The upper arm of a robot is one straight, hollow link between shoulder and elbow.

- The two joints' faces are 294 mm apart, parallel and on one axis.
- Each joint ends in a pilot, 79 across and 2 high, and a V-flange for a shared clamp: 90.6 across, 3.2 thick at its tip, flank 15°, neck 85. The clamp and its cover are 115.8 across and reach 6.2 past each face.
- Each joint has a 3 mm dowel at radius 42: at 90° at the shoulder and at 270° at the elbow, seen in one frame.
- Bending: 150 N m peak, 200 in an emergency stop. Under the payload's 45 N m the ends may tilt by 0.5 mrad at most.
- A wire bundle is tied inside; keep at least 70 free. Between the clamps, stay under 100 across where you can, as the forearm swings past.

Stiffness sizes this link, not strength. With 86 mm outside and 78 inside, 45 N m along the whole length tilts the ends by 45,000 x 294 / (69,000 x 868,000) = 0.22 mrad. Even 200 N m gives only 200,000 / 17,500 = 11 MPa at the weakest section, the 85 mm neck behind each V-flange.

Extruded 6061 tube already has the hollow. Turning adds what the joints need: at each end a 79 mm pilot bore, 3 deep, and a V-flange like its neighbour's. Behind each flange the tube flares to 115 mm, so the clamp ends against a shoulder of about its own size. The flare falls back at 45° with 10 mm blends, and most of the length stays slim for the forearm.

The dowels enter radial slots, 3.05 mm wide. They set the angle and leave the centring to the pilot. With the slots on opposite sides, the tube fits either way round, and a fitter can't mount it wrongly.

The part in CadQuery (millimetres):

```python
"""Upper tube, along Z. z = 0 is the shoulder's axis; the shoulder's face is at 65.5 and the elbow's at 359.5."""

import math
import cadquery as cq

UPPER_ARM = 425
STOCK = 0.5  # left on die-cast and extruded faces that are machined
SEAM_HALF = 6.5
V_TIP, V_FLANK = 3.2, 15  # a V-flange's thickness at its tip, and its flank angle
PILOT_HIGH = 2
DOWEL_ANGLE = 90
DOWEL_SLOT = (3.05, 0.6, 3)  # a dowel's radial slot in the tube's flange: width, travel, depth


class LARGE_SEAM:  # radii
    pilot, dowel, neck, tip, outside = 39.5, 42, 42.5, 45.3, 57.5


class LARGE:
    port = 65.5


UPPER_TUBE_R = 43
FLARE_LAND = 2.5
FLARE_BLEND = 10


def tan(degrees):
    return math.tan(math.radians(degrees))


def flank(seam, radius):
    return V_TIP + (seam.tip - radius) * tan(V_FLANK)


def v_flange(seam, face, way):
    """A clamp flange from its seam face back to the root of its neck; way: the side on which the piece lies."""
    return [(seam.tip - 0.3, face), (seam.tip, face + way * 0.3), (seam.tip, face + way * V_TIP),
            (seam.neck, face + way * flank(seam, seam.neck)), (seam.neck, face + way * SEAM_HALF)]


def dowel_slot(seam, face, angle=DOWEL_ANGLE):
    wide, travel, deep = DOWEL_SLOT
    return (
        cq.Workplane("XY")
        .transformed(offset=(0, 0, face), rotate=(0, 0, angle))
        .center(seam.dowel, 0)
        .slot2D(travel + wide, wide)
        .extrude(deep, both=True)
    )


def flared_end(seam, face, way, tube_r):
    shoulder, floor = face + way * SEAM_HALF, face + way * (PILOT_HIGH + 1)
    return [(seam.pilot - STOCK, floor), (seam.pilot, floor), (seam.pilot, face + way * 0.4), (seam.pilot + 0.4, face),
            *v_flange(seam, face, way),
            (seam.outside - 0.3, shoulder), (seam.outside, shoulder + way * 0.3), (seam.outside, shoulder + way * FLARE_LAND),
            (tube_r, shoulder + way * (FLARE_LAND + seam.outside - tube_r))]


def upper_tube_profile():
    return flared_end(LARGE_SEAM, LARGE.port, 1, UPPER_TUBE_R) + flared_end(LARGE_SEAM, UPPER_ARM - LARGE.port, -1, UPPER_TUBE_R)[::-1]


def flare_edges(radius):
    """Picks the circles of this radius that lie between the two flanges."""
    low = LARGE.port + SEAM_HALF + FLARE_LAND / 2
    return lambda edge: abs(edge.radius() - radius) < 1e-3 and low < edge.Center().z < UPPER_ARM - low


tube = (
    cq.Workplane("XZ")
    .polyline(upper_tube_profile())
    .close()
    .revolve(360, (0, 0, 0), (0, 1, 0))
)
tube = tube.edges("%CIRCLE").filter(flare_edges(LARGE_SEAM.outside)).fillet(2)
tube = tube.edges("%CIRCLE").filter(flare_edges(UPPER_TUBE_R)).fillet(FLARE_BLEND)

# The tube fits with either end at the shoulder.
result = (
    tube
    .cut(dowel_slot(LARGE_SEAM, LARGE.port))
    .cut(dowel_slot(LARGE_SEAM, UPPER_ARM - LARGE.port, -DOWEL_ANGLE))
)
```
